- Joins a long drive shaft in a robot's forearm to a short gear shaft in its wrist, which is pushed in blind at assembly.
- Datum: a 20 mm shoulder on the long shaft, z = 0.
- Both shafts have the same involute spline: 14 teeth, module 1, 25°. The long shaft's runs from z = 12 to 27, the gear shaft's from z = 29 to 44.
- Retaining compound fixes the part on the long shaft's spline. The gear shaft's spline must slide in it.
- The gear shaft has a 16.9 mm shoulder at z = 56. Nothing may press on it endwise, since its gear's mesh is set by shims.
- Everything turns inside a hollow shaft of 24 mm bore.
- Torque 12 N m lasting, 31 N m for seconds, both ways, at up to 2,600 rpm.
- Quantity: 3,000 a year.

One straight sleeve with one spline right through serves both shafts. It can be broached in a single pass, and both sets of teeth line up by themselves.

The sleeve is 55 mm long. With one end on the long shaft's shoulder, the other stops 1 mm short of the gear shaft's, so heat or tolerances can't load the bevel gear. Both splines lie wholly inside it.

Its outside is 22 mm, which leaves 1 mm all round in the hollow shaft. Over the spline's outer diameter of about 16 mm that gives a wall of nearly 3 mm. At 31 N m the shear stress is roughly 31,000 / 1,490 = 21 MPa.

Wear matters more than strength where the gear shaft slides. The sleeve is therefore 42CrMo4, turned and broached from bar that is already hardened and tempered. Hardening it afterwards could warp the spline by more than its 0.02 mm of play, and the gear shaft would bind.

The part in CadQuery (millimetres):

```python
"""J6 coupling: the sleeve between the two shafts.

Here z counts along the forearm from the elbow's axis, so the brief's z = 0 is at 1091.
J6_BEVEL_SPLINE is the gear shaft's spline, placed from its gear; only its number of teeth is used.
"""

import math
import cadquery as cq


def polar(radius, angle):
    return radius * math.cos(math.radians(angle)), radius * math.sin(math.radians(angle))


EDGE = 0.5  # chamfer on turned edges
SPLINE_PLAY = 0.02
J6_COUPLING = (1091, 1146, 22, 12)  # start, end, outer and inner diameter
J6_BEVEL_SPLINE = (14, 145, 160)  # number of teeth, start, end


def half_tooth(module, count, angle, backlash, radius):
    """Half the angle that an involute tooth takes up at this radius."""
    pitch = module * count / 2
    pressure, here = math.radians(angle), math.acos(min(1, pitch * math.cos(math.radians(angle)) / radius))
    return math.degrees((math.pi * module / 2 - backlash) / (2 * pitch) + math.tan(pressure) - pressure - math.tan(here) + here)


def spline_hole(count):
    """The broach's outline for a splined hub."""
    radii = [count / 2 + rise for rise in (-1.1, -0.65, -0.35, 0, 0.35, 0.7, 1.05)]
    return [
        polar(r, 360 * k / count + side * half_tooth(1, count, 25, -SPLINE_PLAY / 2, r))
        for k in range(count)
        for side in (-1, 1)
        for r in radii[::-side]
    ]


start, end, outer, inner = J6_COUPLING
base = cq.Workplane("XY", origin=(0, 0, start))

sleeve = (
    base.circle(outer / 2)
    .circle(inner / 2)
    .extrude(end - start)
    .edges("%CIRCLE")
    .chamfer(EDGE)
)
broach = base.polyline(spline_hole(J6_BEVEL_SPLINE[0])).close().extrude(end - start)

result = sleeve.cut(broach)
```
